- Needed: 300,000 a year, as the belly of a small folding quadcopter. It houses the battery and a warm video board, and supports four arms from below.
- Datum: centre line, mid-length, ground; y rearward, z up, mm.
- Top shell: joint at z 18.6, body 29 wide, tail at y 29.3. Its hinge posts at (±21.5, ±21.5) are 2.8 across at their ends, at z 11.35, and have 1.14 holes. Round each post an ear of radius 5 comes down to z 10.5 and fills a gap in this shell's side; the motor's leads come in there.
- Arm hubs: underside z 10.6, lower bore 4.2, radius 3.1. Bumps reach radius 3.7 from z 16.7 to 17.6.
- Each arm must be held open and folded against 5 N mm.
- Battery: enters from the tail, 20.6 wide, underside z 7.2, front drafted 1° and at y −15.75 at z 10.2. Its latch has barbs at y 26.7, lowest z 3.7; between them a grip 5.6 wide, from y 23, reaches down to z 2.4.
- Video board: 14.4 wide, y −18.3 to 11.6, underside z 4.4. Its Wi-Fi aerial, a 0.45 wire, crosses a battery rail at y −4.8, z 5.7, and is held at (11.6, −21.6), z 11.1.
- Camera: stubs 1.8 across at y −22.3, z 10.9; head 15 wide.
- Keep above z 1.

Arms, battery and camera all locate on this shell, so I mould it in one piece from ABS, with 1.15 mm walls and a 1.4 mm floor.

At each hinge an ear carries a pivot 4.0 mm across, which gives the hub 0.1 mm a side. A flat-floored pilot in it seats the post, and a 1.4 mm screw from a well below pulls the two together.

The arm is held by a finger beside the pivot, 1.1 mm thick and tapering from 4.8 to 1.4 mm wide so that it bends evenly. A bump moves it 0.35 mm over 6.2 mm, about 1% strain, and the arm holds about 10 N mm. Its root is filleted.

Two rails carry the battery at z 7.2. They stand between the belly's nine grooves, so none of the 99 vents of 1 mm is blocked: 78 mm² for the video board's heat. Ribs ahead of the battery stop it, and two catches near the tail hold its barbs. Open-topped cradles take the camera's stubs.

CAD program (CadQuery, mm):

```python
"""Lower shell."""

import math
import cadquery as cq

WALL, RIB = 1.15, 1.0
DRAFT, LEAST_DRAFT, LEAD_IN = 1.0, 0.6, 0.3
LEAN = math.tan(math.radians(DRAFT))
BELLY, FLOOR, SEAM, DECK = 2.5, 3.9, 18.6, 20.7
SIDE, WAIST, FRONT, TAIL = 14.5, 12.6, -26.3, 29.3
PLAN = [(SIDE, FRONT), (SIDE, -8.1), (WAIST, -5.4), (WAIST, 9.2), (SIDE, 10.6), (11.6, 24.2), (9.2, 27.3), (6, 28.8), (0, TAIL)]
BELLY_CHAMFER, WAIST_BLEND = (1.4, 1.2), 2
CHIN_FOOT, CHIN_ANGLE, CHIN_TOP = -19.3, 30, 15.4
WINDOW_HALF, SILL = 7.8, 5.0
GROOVES, GROOVE_PITCH, GROOVE_WIDTH, GROOVE_DEPTH, GROOVE_FROM, GROOVE_TO = 9, 2.25, 1.3, 0.45, -11.6, 18
VENTS, VENT_PITCH, VENT_D = 11, 2.8, 1.0
HINGE_X = 21.5
HINGE_Y = 21.5
OPEN_ANGLE = 26
EAR_R = 5.0
EAR_OUTER_ANGLE = 22
EAR_INNER_ANGLE = 30
EAR_BOTTOM = 9.1
EAR_SPLIT = 10.5
PLAY = 0.1
POST_R = 1.48
PIVOT_R = 2.0
PIVOT_TOP = 11.8
PILOT_DEPTH = 0.45
FINGER_ROOT, FINGER_TIP, FINGER_THICK, FINGER_FACE, FINGER_TOP, FINGER_FILLET = 4.8, 1.4, 1.1, 3.2, 17.6, 0.25
BUMP_FROM = 16.7
CAMERA_Y = -22.3
CAMERA_Z = 10.9
CAMERA_HALF = 7.5
STUB_R = 0.9
STUB_LENGTH = 1.5
CLEAR_D = 1.6
HEAD_D = 2.7
HINGE_SCREW_Z = 10.35
FORK_SIZE = (1.0, 3.0)
FORK_SLOT = (1.15, 1.8)
WIFI_CLIP = (11.6, -21.6, 11.8)
VIDEO_Z = 4.4
VIDEO_RIB_Y = 10.2
VIDEO_AERIAL_PAD = (6.1, -4.8)
PACK_HALF = 10.3
PACK_FRONT = -15.9
PACK_BOTTOM = 7.2
PACK_TOP = 16.7
PACK_PLAY = 0.2
LID_Z = PACK_TOP - RIB
MOUTH_Y, MOUTH_FLARE = 25, 0.5  # where the side walls end
GRIP_HALF = 2.8
GRIP_FROM = 23
LATCH_HALF = 4.6
BARB_Y = 26.7
BARB_Z = 3.7
BARB_DEPTH = 0.85
BARB_PLAY = 0.3
RAIL_X, GUIDE_YS, LOCATOR_YS = 3.5 * GROOVE_PITCH, (-3, 7.6, 16), (-3, 7.6)
CORNERS = {"front left": (1, -1), "rear left": (1, 1), "rear right": (-1, 1), "front right": (-1, -1)}


def both_sides(half):
    return [*half, *((-x, y) for x, y in reversed(half) if x)]


def level(half, z, inset=0.0):
    """The whole outline at height z, drawn in by inset, with mitred corners; its hollow corners are blended."""
    points = [cq.Vector(x, y, z) for x, y in both_sides(half)]
    inward = [cq.Vector(0, 0, 1).cross(b - a).normalized() for a, b in zip(points, points[1:] + points[:1])]
    corners = [(p + (m + n) * (inset / (1 + m.dot(n))), m.cross(n).z < 0) for p, m, n in zip(points, inward[-1:] + inward, inward)]
    face = cq.Face.makeFromWires(cq.Wire.makePolygon([p for p, _ in corners], close=True))
    hollow = [min(face.Vertices(), key=lambda v: (v.Center() - p).Length) for p, is_hollow in corners if is_hollow]
    return (face.fillet2D(WAIST_BLEND + inset, hollow) if hollow else face).outerWire()


def loft(*outlines):
    return cq.Workplane(obj=cq.Solid.makeLoft(list(outlines), True))


def polar(r, angle):
    return cq.Vector(r * math.cos(math.radians(angle)), r * math.sin(math.radians(angle)), 0)


def flat(z):
    """A level sketch plane at height z."""
    return cq.Workplane("XY", origin=(0, 0, z))


def across(y):
    """A sketch plane across the aircraft at y, with x to the left side and z up; its normal points forward."""
    return cq.Workplane("XZ", origin=(0, y, 0))


def chin(inset=0.0):
    """The chin's plane; its normal points into the body."""
    normal = polar(1, CHIN_ANGLE)
    return cq.Workplane(cq.Plane((0, CHIN_FOOT, BELLY), (1, 0, 0), (0, normal.x, normal.y))).workplane(offset=inset)


def at_corners(shape):
    """A shape drawn at the rear left corner, at all four."""
    return shape.mirror("YZ", union=True).mirror("XZ", union=True)


HINGES = [(sx * HINGE_X, sy * HINGE_Y) for sx, sy in CORNERS.values()]


def hull(inset=0.0):
    """The lower body: drafted sides, a chamfered belly and the sloping chin. With an inset, the room inside it."""
    wide, high = (0.5, 0.5) if inset else BELLY_CHAMFER
    foot, top = (FLOOR, SEAM + 1) if inset else (BELLY, SEAM)
    side = lambda z: inset + (SEAM - z) * LEAN
    body = loft(
        level(PLAN, foot, side(foot + high) + wide),
        level(PLAN, foot + high, side(foot + high)),
        level(PLAN, top, side(top)),
    )
    return body.intersect(chin(inset).rect(100, 100).extrude(100))


def ear_level(z, inset=0.0):
    """The outline of the rear left ear, which runs on into the body."""
    hinge, r = cq.Vector(HINGE_X, HINGE_Y, 0), EAR_R - inset
    inner, outer = hinge + polar(r, EAR_INNER_ANGLE - 90), hinge + polar(r, EAR_OUTER_ANGLE + 90)
    return (
        flat(z)
        .moveTo(inner.x, inner.y)
        .threePointArc(hinge + polar(r, OPEN_ANGLE), outer)
        .polyline([outer - polar(12, EAR_OUTER_ANGLE), inner - polar(15, EAR_INNER_ANGLE)], includeCurrent=True)
        .close()
        .val()
    )


def lower_ear():
    return loft(ear_level(EAR_BOTTOM, 0.65), ear_level(EAR_BOTTOM + 0.7), ear_level(EAR_SPLIT))


def fork_slot(plane, origin):
    """The outline of an aerial's slot, which narrows downward from its mouth at the origin."""
    width, depth = FORK_SLOT
    foot = width / 2 - depth / math.tan(math.radians(78))
    return cq.Workplane(plane, origin=origin).polyline([(-width / 2, 0), (-foot, -depth), (foot, -depth), (width / 2, 0)]).close()


def bay_ribs():
    """What stands inside the lower shell: battery rails, stops, guides and catches, the video board's rib, the camera's cradles and the Wi-Fi aerial's clip."""
    guide, catch = PACK_HALF + PACK_PLAY / 2, (GRIP_HALF + LATCH_HALF + 0.6) / 2
    rail_y, stop_y, catch_y = (PACK_FRONT + TAIL) / 2, PACK_FRONT + 0.2 - 1.3 / 2, BARB_Y + BARB_PLAY + 1
    ribs = (
        flat(FLOOR)
        .pushPoints([(RAIL_X, rail_y), (-RAIL_X, rail_y)])
        .rect(RIB + 0.05, TAIL - PACK_FRONT)
        .extrude(PACK_BOTTOM - FLOOR, taper=LEAST_DRAFT)
        .cut(fork_slot("YZ", (0, VIDEO_AERIAL_PAD[1], PACK_BOTTOM)).extrude(SIDE))
    )
    ribs = ribs.union(
        flat(FLOOR)
        .pushPoints([(RAIL_X, stop_y), (-RAIL_X, stop_y)])
        .rect(RIB + 0.2, 1.3)
        .extrude(PACK_BOTTOM + 3 - FLOOR, taper=LEAST_DRAFT)
    )
    # the side guides are ramped toward the tail
    for y in GUIDE_YS:
        ribs = ribs.union(
            flat(FLOOR)
            .polyline([(guide, y - 0.6), (SIDE, y - 0.6), (SIDE, y + 0.6), (guide + 0.5, y + 0.6), (guide, y - 0.1)])
            .close()
            .extrude((LID_Z if y in LOCATOR_YS else EAR_SPLIT) - FLOOR, taper=LEAST_DRAFT)
            .mirror("YZ", union=True)
        )
    ribs = ribs.union(
        flat(FLOOR)
        .pushPoints([(catch, catch_y), (-catch, catch_y)])
        .rect(LATCH_HALF - GRIP_HALF + 0.6, 2)
        .extrude(BARB_Z + BARB_DEPTH - FLOOR)
    )
    ribs = ribs.union(
        flat(FLOOR)
        .center(0, CAMERA_Y - 0.5)
        .rarray(2 * WINDOW_HALF + 0.8, 1, 2, 1)
        .rect(1.5, 4.8)
        .extrude(CAMERA_Z - FLOOR, taper=LEAST_DRAFT)
    )
    ribs = ribs.union(
        flat(FLOOR)
        .center(WIFI_CLIP[0] - FORK_SIZE[1] / 2 + 2, WIFI_CLIP[1])
        .rect(4, RIB + 0.15)
        .extrude(WIFI_CLIP[2] - FLOOR, taper=LEAST_DRAFT)
    )
    ribs = ribs.cut(fork_slot("XZ", WIFI_CLIP).extrude(RIB, both=True))
    ribs = ribs.union(
        flat(FLOOR).center(0, VIDEO_RIB_Y).box(2 * RAIL_X, RIB, VIDEO_Z - FLOOR, centered=(True, True, False))
    )
    return ribs.intersect(hull(WALL / 2))


def detent_finger():
    """The springy finger on the rear left ear; the hub's bumps click past its tip. It narrows upward, so that it bends evenly, and its root is filleted."""
    root = cq.Vector(HINGE_X, HINGE_Y, EAR_SPLIT) + polar(-(FINGER_FACE + FINGER_THICK / 2), OPEN_ANGLE)
    plane = cq.Plane(root, polar(-1, OPEN_ANGLE), (0, 0, 1))
    sections = [
        cq.Sketch()
        .rect(FINGER_THICK - 1.3 * LEAN * (z - EAR_SPLIT), width)
        .vertices()
        .fillet(0.3)
        .moved(cq.Location((0, 0, z - EAR_SPLIT)))
        for z, width in ((EAR_SPLIT, FINGER_ROOT), (BUMP_FROM - PLAY, FINGER_TIP), (FINGER_TOP, FINGER_TIP - 0.03))
    ]
    return (
        cq.Workplane(plane)
        .placeSketch(*sections)
        .loft(ruled=True)
        .faces(">Z")
        .edges()
        .chamfer(0.25)
        .union(cq.Workplane(plane).rect(FINGER_THICK + 1, FINGER_ROOT + 2).extrude(-0.3))
        .edges()
        .filter(lambda edge: abs(edge.Center().z - EAR_SPLIT) < 0.01 and edge.Length() < FINGER_ROOT and abs(edge.Length() - FINGER_THICK - 1) > 0.01)
        .fillet(FINGER_FILLET)
    )


def behind_ears(inset):
    """The room inside the body that the ears stay out of."""
    plan = [(SIDE, FRONT - 2), *PLAN[4:]]
    return loft(*(level(plan, z, inset + (z - SEAM) * LEAN * 0.6) for z in (EAR_SPLIT - 1, DECK)))


def ear_gate():
    """The gap in the lower shell's wall that an upper ear drops into; the motor's leads come in through it."""
    return loft(ear_level(EAR_SPLIT, -0.05), ear_level(SEAM + 1, -0.15))


def mouth_flare(z, way):
    """What a chamfer takes off the outer edge of the battery's mouth: from the sill at z downward (-1), or from an edge at z upward (1)."""
    side = (SEAM - z) * LEAN
    return (
        cq.Workplane("XY", origin=(0, MOUTH_Y + 3, z))
        .box(2 * WAIST, 6, 2 * MOUTH_FLARE)
        .cut(loft(*(level(PLAN[4:], z + way * k * MOUTH_FLARE, side + (1 - k) * MOUTH_FLARE - 0.05) for k in (-1.5, 1.5))))
    )


def pivot():
    """The rear left pivot, with a pilot whose flat floor seats the top shell's post."""
    return (
        cq.Workplane("XY", origin=(HINGE_X, HINGE_Y, EAR_SPLIT))
        .circle(PIVOT_R)
        .extrude(PIVOT_TOP - EAR_SPLIT)
        .faces(">Z")
        .edges()
        .chamfer(PLAY)
        .cut(cq.Workplane("XY", origin=(HINGE_X, HINGE_Y, PIVOT_TOP)).circle(POST_R + 0.05).extrude(-PILOT_DEPTH))
        .faces(">Z")
        .edges(cq.selectors.RadiusNthSelector(0))
        .chamfer(LEAD_IN / 2)
    )


def make_lower_shell():
    shell = (
        hull()
        .union(at_corners(lower_ear()))
        .cut(hull(WALL))
        .cut(at_corners(ear_gate()).cut(behind_ears(WALL + 0.35)))
        .union(bay_ribs())
    )
    # camera window, and the open front behind the nose
    shell = shell.cut(
        across(CAMERA_Y + 2.8)
        .polyline(both_sides([(WINDOW_HALF - 0.1, SILL), (WINDOW_HALF, CHIN_TOP)]))
        .close()
        .extrude(9)
    )
    shell = shell.cut(
        across(FRONT + WALL + 0.1)
        .polyline(both_sides([(SIDE - WALL - 0.2, CHIN_TOP), (SIDE - WALL - 0.1, SEAM + 1)]))
        .close()
        .extrude(3)
    )
    shell = shell.cut(
        cq.Workplane("YZ", origin=(0, CAMERA_Y, CAMERA_Z + PLAY + 1.5))
        .slot2D(3 + 2 * (STUB_R + PLAY), 2 * (STUB_R + PLAY), 90)
        .extrude(CAMERA_HALF + STUB_LENGTH + 0.2, both=True)
    )
    # battery mouth with its flared sill, the notches for the latch and its grip, and the barbs' pockets
    shell = shell.cut(
        across(TAIL + 1)
        .polyline(both_sides([(PACK_HALF + PACK_PLAY / 2, PACK_BOTTOM), (PACK_HALF + PACK_PLAY + 0.1, SEAM + 1)]))
        .close()
        .extrude(9)
    )
    shell = shell.cut(
        flat(PACK_BOTTOM)
        .polyline(both_sides([(PACK_HALF, MOUTH_Y - 2 * MOUTH_FLARE), (PACK_HALF + MOUTH_FLARE, MOUTH_Y), (WAIST, MOUTH_Y), (WAIST, MOUTH_Y + 3)]))
        .close()
        .extrude(SEAM - PACK_BOTTOM, taper=-LEAST_DRAFT)
    )
    shell = shell.cut(mouth_flare(PACK_BOTTOM, -1))
    shell = shell.cut(
        across(TAIL + 1)
        .polyline(both_sides([(GRIP_HALF + 0.25, BELLY - 1), (GRIP_HALF + 0.35, PACK_BOTTOM)]))
        .close()
        .extrude(TAIL + 1 - GRIP_FROM + 0.3)
    )
    shell = shell.cut(
        across(TAIL + 1)
        .polyline(both_sides([(LATCH_HALF + 0.35, BARB_Z + BARB_DEPTH), (LATCH_HALF + 0.5, PACK_BOTTOM)]))
        .close()
        .extrude(TAIL + 1 - BARB_Y)
    )
    shell = shell.cut(
        cq.Workplane("XY", origin=(0, BARB_Y + BARB_PLAY - 2.6, BARB_Z - PACK_PLAY))
        .box(2 * LATCH_HALF + 0.7, 2.6, 2, centered=(True, False, False))
    )
    # belly grooves and their vents
    shell = shell.cut(
        flat(BELLY)
        .center(0, (GROOVE_FROM + GROOVE_TO) / 2)
        .rarray(GROOVE_PITCH, 1, GROOVES, 1)
        .rect(GROOVE_WIDTH, GROOVE_TO - GROOVE_FROM)
        .extrude(GROOVE_DEPTH, taper=10)
    )
    shell = shell.cut(
        flat(BELLY)
        .center(0, (GROOVE_FROM + GROOVE_TO) / 2)
        .rarray(GROOVE_PITCH, VENT_PITCH, GROOVES, VENTS)
        .circle(VENT_D / 2)
        .extrude(FLOOR - BELLY)
    )
    # pivots, each with a well for the screw's head
    shell = shell.union(at_corners(pivot()))
    shell = shell.cut(flat(EAR_BOTTOM).pushPoints(HINGES).circle(CLEAR_D / 2).extrude(3))
    shell = shell.cut(flat(EAR_BOTTOM).pushPoints(HINGES).circle(HEAD_D / 2 + 0.1).extrude(HINGE_SCREW_Z - EAR_BOTTOM))
    return shell.union(at_corners(detent_finger()))


result = make_lower_shell()
```
